The nose of a robotic mower rides on two caster wheels, each joined from two of these pieces. One design must serve for both sides of the wheel.

- Datum: the plane in which the two meet, and the axle's centre line.
- The axle is 45 mm above the lawn. The fork leaves 48 mm of radius (47 mm at the head of its stem), and to each side of the datum plane 16.2 mm at the top and 16.7 mm at the axle.
- Each piece holds a 608 bearing, 22 mm outside and 7 mm wide, with its outer face 15 mm from the datum plane. A 1.5 mm washer follows it on the axle.
- One wheel may carry up to 40 N, a third of the mower's weight.
- It rolls through wet grass, sand and grit.
- It must come apart for a new bearing.
- 80,000 a year.

A wheel 30 mm wide moulded in one would be thick or need a complicated tool. Split in the middle, each half is an open shell that draws straight out, with walls of about 2.5 mm. With a plain bore, the hub behind the bearing's shoulder would be 4.6 mm thick, and would sink and pull the seat out of round. So it is opened from the datum plane, 22 mm across and 5.5 mm deep, which leaves 2.5 to 2.8 mm there too. Polypropylene is cheap, tough and unharmed by wet grass, and 40 N is a light load.

To make one moulding serve both sides, three screw holes and three pilot holes alternate on a 19 mm radius. Turned face to face, each half's holes meet the other's pilots, and six screws hold the wheel. Their heads lie sunk in the outer face. On a 19.5 mm radius, the bosses round the screw holes would stand so near the groove's wall that the mould's steel between them would be only 0.5 mm thick at its tip. The 19 mm radius leaves 0.9 mm or more on both sides of each boss.

The bearing seat tapers from 22.06 mm at its mouth to 21.93 mm at the bottom. The bearing starts easily and ends in a light press, against a shoulder 7 mm down. An annular groove in the outer face, crossed by three hollow spokes, keeps the wall thin. The tread's outer corner is well rounded, so that the wheel can swivel on turf.

The model, in FreeCAD:

```python
"""Caster half."""

import math
import FreeCAD as App
import Part
from FreeCAD import Vector


def polar(radius, degrees):
    return (radius * math.cos(math.radians(degrees)), radius * math.sin(math.radians(degrees)))


def rectangle(x0, x1, y0, y1, z):
    return Part.makePolygon([Vector(x0, y0, z), Vector(x1, y0, z), Vector(x1, y1, z), Vector(x0, y1, z), Vector(x0, y0, z)])


DRAFT = math.tan(math.radians(1.5))
FINE_DRAFT = math.tan(math.radians(0.7))  # bosses
CASTER_R = 45
CASTER_HALF = 15
CASTER_SCREW_R = 19  # midway between the hub and the groove's wall, for the mould's steel round the bosses


def outline(corners):
    """A closed wire in the XZ plane through corners (r, z[, radius])."""
    points = [Vector(c[0], 0, c[1]) for c in corners]
    bends = []
    for i, corner in enumerate(corners):
        point = points[i]
        if len(corner) < 3:
            bends.append([point])
            continue
        a = (point - points[i - 1]).normalize()
        b = (points[(i + 1) % len(points)] - point).normalize()
        radius = corner[2]
        half = a.getAngle(b) / 2
        reach = radius * math.tan(half)
        middle = point + (b - a).normalize() * (radius / math.cos(half) - radius)
        bends.append([point - a * reach, middle, point + b * reach])
    edges = []
    for bend, after in zip(bends, bends[1:] + bends[:1]):
        if len(bend) == 3:
            edges.append(Part.Arc(*bend).toShape())
        edges.append(Part.LineSegment(bend[-1], after[0]).toShape())
    return Part.Wire(edges)


def drafted(x0, x1, y0, y1, z0, z1):
    """The rectangle at z0, narrowing toward z1."""
    d = DRAFT * abs(z1 - z0)
    return Part.makeLoft([rectangle(x0, x1, y0, y1, z0), rectangle(x0 + d, x1 - d, y0 + d, y1 - d, z1)], True, True)


def turned(profile, at=(0, 0)):
    """The profile (r, z[, radius]) revolved about the upright through at."""
    solid = Part.Face(outline(profile)).revolve(Vector(0, 0, 0), Vector(0, 0, 1), 360)
    return solid.translated(Vector(at[0], at[1], 0))


def pin(d, z0, z1, at=(0, 0), slope=0):
    """A cylinder of diameter d at z0 that narrows toward z1 by slope."""
    length = abs(z1 - z0)
    return Part.makeCone(d / 2, d / 2 - slope * length, length, Vector(at[0], at[1], z0), Vector(0, 0, z1 - z0))


def around(shape):
    """Three copies about the caster's axis, the first at 270 degrees."""
    return [shape.rotated(Vector(0, 0, 0), Vector(0, 0, 1), 270 + 120 * k) for k in range(3)]


r, high = CASTER_R, CASTER_HALF

# behind the bearing's shoulder the hub is opened from the datum plane
half = turned([(9.1, 5.5), (10.9, 5.5), (11, 0), (r, 0), (r - 0.03, 1.5), (r - 0.8, high - 5, 8), (r - 4.5, high, 3), (33.5, high), (33, 6), (27.3, 6), (26.8, high - 1), (13.5, high - 1), (13, high), (11.03, high), (10.963, high - 7), (9.2, high - 7)])
half = half.fuse(around(drafted(25, 35, -6, 6, 5, high - 1))).removeSplitter()
half = half.cut(turned([(13.6, -1), (r - 2.6, -1), (r - 3.2, high - 6), (r - 6, high - 2.5), (36, high - 2.5), (35.5, 3.5), (24.8, 3.5), (24.3, high - 3.5), (13.8, high - 3.5)]))
half = half.cut(around(drafted(23, 37, -3.5, 3.5, 3, high - 3.6)))
half = half.fuse([pin(d, high - 2, 0, polar(CASTER_SCREW_R, a + 120 * k), FINE_DRAFT) for k in range(3) for a, d in ((90, 8.6), (270, 6.6))]).removeSplitter()
half = half.cut([turned([(0, -1), (1.6, -1), (1.7, 10), (3, 10), (3.1, high), (0, high)], polar(CASTER_SCREW_R, 90 + 120 * k)) for k in range(3)])
half = half.cut([pin(2.4, 0, high - 3.5, polar(CASTER_SCREW_R, 270 + 120 * k), 0.009) for k in range(3)])

result = half.removeSplitter()
Part.show(result)
```
